Hold a TIG torch and its seam sensor on a robot's wrist, 150 a year. The seat is an insulating disc, 56 mm across, with a 25 mm spigot 3 mm high; its axis is zero. Four M6 screws on a 40 mm circle, at 45° to x, go through to the wrist. They wear insulating sleeves, 7.8 mm in the shank and 19 mm at the rim, under 17 mm washers. A ceramic 6 mm dowel stands 6 mm out at x = 20 and must not work loose. The torch's 32 mm shank is parallel to the axis at x = 50; torch and neck weigh 1.05 kg, and hoses tug at them. The sensor, 32 mm across with an M8 stud, belongs at x = −43 and leans 10° toward the torch. Torch and holder may be live, but the wrist mustn't be.

Every gram here counts against the wrist's payload, and the bores must be true to each other, so the holder is one plate of 6061-T6, milled from the block: 152 × 56 × 18 mm.

The torch's 32 mm bore has 12 mm of metal on each side. A 4 mm slot runs from it through the end, and one M6 screw across the slot closes the clamp. The screw passes freely through one half and threads into the other, so no nut is needed.

At the wrist's screws, 20 mm seats are sunk 8 mm deep for the sleeves' rims and washers, with 8 mm holes below, so no screw touches the plate. Between these seats and the torch's bore 12 mm remain. The dowel's hole is blind, 7 mm deep, which traps the dowel between holder and wrist.

The sensor's seat is a 34 mm spot face, tilted by 10° and sunk 3.5 mm at its middle. The tilt lifts one edge by 3 mm, so the whole face still cleans up. Its M8 thread goes through.

CAD program (CadQuery, mm):

```python
"""Torch holder."""

import cadquery as cq

LEAD_IN = 0.5
SLIP = 0.02
PITCH = {6: 1, 8: 1.25}
TAP_DRILL = {6: 5}
CLEARANCE = {6: 6.6}
TOOL_BOLTS_COUNT, TOOL_BOLTS_CIRCLE, TOOL_BOLTS_START = 4, 40, 45
TOOL_BORE = 25
TOOL_DOWEL = 6
INSULATOR_THICK, HOLDER_THICK, TORCH_OFFSET, TORCH_D = 8, 18, 50, 32
SLEEVE_HOLE = 8
SLEEVE_SUNK = 8
SLEEVE_SEAT = 20
HOLDER_FROM, HOLDER_TO, HOLDER_WIDTH, CLAMP_SCREW_X = -64, 88, 56, 76
SENSOR_X = -43
SENSOR_D = 32
SENSOR_TILT = 10

HOLDER_TOP = INSULATOR_THICK + HOLDER_THICK

holder = (
    cq.Workplane("XY", origin=((HOLDER_TO + HOLDER_FROM) / 2, 0, INSULATOR_THICK))
    .box(HOLDER_TO - HOLDER_FROM, HOLDER_WIDTH, HOLDER_THICK, centered=(True, True, False))
    .edges("|Z")
    .fillet(6)
)

# tool bore
tool_bore = cq.Workplane("XY", origin=(0, 0, INSULATOR_THICK)).circle(TOOL_BORE / 2).extrude(4)
holder = holder.cut(tool_bore)
holder = holder.faces("<Z").edges(cq.selectors.RadiusNthSelector(-1)).chamfer(LEAD_IN)

# torch bore and insulating sleeves
holder = (
    holder.faces(">Z")
    .workplane(origin=(TORCH_OFFSET, 0, HOLDER_TOP))
    .cskHole(TORCH_D, TORCH_D + 2 * LEAD_IN, 90)
    .faces(">Z")
    .workplane(origin=(0, 0, HOLDER_TOP))
    .polarArray(TOOL_BOLTS_CIRCLE / 2, TOOL_BOLTS_START, 360, TOOL_BOLTS_COUNT)
    .cboreHole(SLEEVE_HOLE, SLEEVE_SEAT, SLEEVE_SUNK)
)

# blind, so that the dowel is captive
dowel_r = (TOOL_DOWEL + SLIP) / 2
dowel = (
    cq.Workplane("XZ", origin=(TOOL_BOLTS_CIRCLE / 2, 0, INSULATOR_THICK))
    .polyline([(0, 0), (dowel_r, 0), (dowel_r, 7), (0, 7 + 0.6 * dowel_r)])
    .close()
    .revolve(360, (0, 0), (0, 1))
)

# clamp slot and its screw
slot = (
    cq.Workplane("XY", origin=(CLAMP_SCREW_X, 0, INSULATOR_THICK))
    .slot2D(32, 4)
    .extrude(HOLDER_THICK + 0.5)
)
clear_r, thread_r, drill_r = CLEARANCE[6] / 2, 6 / 2, TAP_DRILL[6] / 2
thread = 18.5
drilled = thread + 3 * PITCH[6]  # the run-out is in pitches
clamp_screw = (
    cq.Workplane("XY", origin=(CLAMP_SCREW_X, 0, INSULATOR_THICK + HOLDER_THICK / 2))
    .polyline([
        (0, HOLDER_WIDTH / 2),
        (clear_r, HOLDER_WIDTH / 2),
        (clear_r, 0),
        (thread_r, 0),
        (thread_r, -thread),
        (drill_r, -thread),
        (drill_r, -drilled),
        (0, -drilled - 0.6 * drill_r),
    ])
    .close()
    .revolve(360, (0, 0), (0, 1))
)

# tilted sensor seat with its tapped hole
SENSOR_SEAT = cq.Workplane("XY", origin=(SENSOR_X, 0, HOLDER_TOP - 3.5)).transformed(rotate=(0, SENSOR_TILT, 0))
sensor = SENSOR_SEAT.circle((SENSOR_D + 2) / 2).extrude(7)
sensor_screw = SENSOR_SEAT.circle(8 / 2).extrude(-(HOLDER_THICK - 3 + 2 * PITCH[8]))

result = holder.cut(dowel).cut(slot).cut(clamp_screw).cut(sensor).cut(sensor_screw)
```
